A row of switchgear cabinets shares three level busbars of 50 x 10 mm, standing on edge above each other at a pitch of 75 mm. We need the middle phase's length for one cabinet, rated 800 A. Sideways sizes are from the cabinet's middle, to the right.

- Cabinets repeat every 600 mm. Joint plates bridge to the next bar, with two M12 bolts at each end, 20 and 60 mm from the bar's end.
- Earthed side sheets close the two ends of the row, at 295 mm from the end cabinet's middle; between cabinets they are left off. 5.5 mm of clearance is the least allowed.
- Two insulating braces, 25 mm wide, grip the bar at ±185 mm.
- At -12.5 mm the incoming copper lies on its front and a feeder link on its back. Both are clamped by two M8 bolts, 12.5 mm above and below the bar's centre line.

A short circuit peaks at 52.5 kA and bends the bar up or down. 400 a year.

The row fixes the section, so what remains is the length, the holes and a check of the strength.

The bar is 560 mm long. That leaves 15 mm from each end to the side sheet, and 40 mm to the next cabinet's bar for the joint plates to bridge. Each end has two 13.5 mm holes for M12.

At 800 A the full section carries 1.6 A/mm². The two 9 mm holes of the middle joint leave 32 x 10 mm, which makes 2.5 A/mm² over a very short length.

That joint is also the weakest place in a short circuit, as it lies near the middle of the 370 mm between braces. The load is 0.2 × 52.5² / 75 = 7.35 N/mm, and 7.35 × 370² / 8 / 2990 = 42 MPa. Standing on edge, the bar meets this force with its 50 mm height. Half-hard copper yields at about 200 MPa, so it holds.

It is sawn from half-hard ETP copper flat and drilled, so only the ends and holes need work.

The model, in CadQuery:

```python
"""Horizontal bar L2, modelled lying on its back: x runs to the right from the cabinet's middle, y up from the bar's centre line, z to the front."""

import cadquery as cq

PLATE_T = 2  # doors, walls, shelves and mounting plates
CLEAR = {3: 3.4, 4: 4.5, 5: 5.5, 6: 6.6, 8: 9, 10: 11, 12: 13.5}  # clearance holes, ISO 273
FRAME_X = 295  # sheets and screw heads stay within the width
POST_W = 30
INNER_X = FRAME_X - POST_W
MULLION_X = 200  # its web
BAY_LEFT = -INNER_X + PLATE_T
BAY_RIGHT = MULLION_X - POST_W - PLATE_T
BAY_X = (BAY_LEFT + BAY_RIGHT) / 2
PHASE = 80
BUS_L, BUS_W, BUS_T = 560, 50, 10  # horizontal bars
JOINT_BOLTS = (-12.5, 12.5)
LINK_REACH = 35  # from a vertical bar to its joint on the horizontal bar
MAIN_X = BAY_X + LINK_REACH
BAR_XS = [MAIN_X + k * PHASE for k in (-1, 0, 1)]

phase = 1

bar = (
    cq.Workplane("XY")
    .box(BUS_L, BUS_W, BUS_T, centered=(True, True, False))
    .faces(">Z")
    .workplane(origin=(0, 0, 0))
    .pushPoints([(side * (BUS_L / 2 - end), 0) for side in (-1, 1) for end in (20, 60)])
    .hole(CLEAR[12])  # bar end 50, DIN 43673
    .faces(">Z")
    .workplane(origin=(0, 0, 0))
    .pushPoints([(BAR_XS[phase], y) for y in JOINT_BOLTS])
    .hole(CLEAR[8])
)

result = bar
```
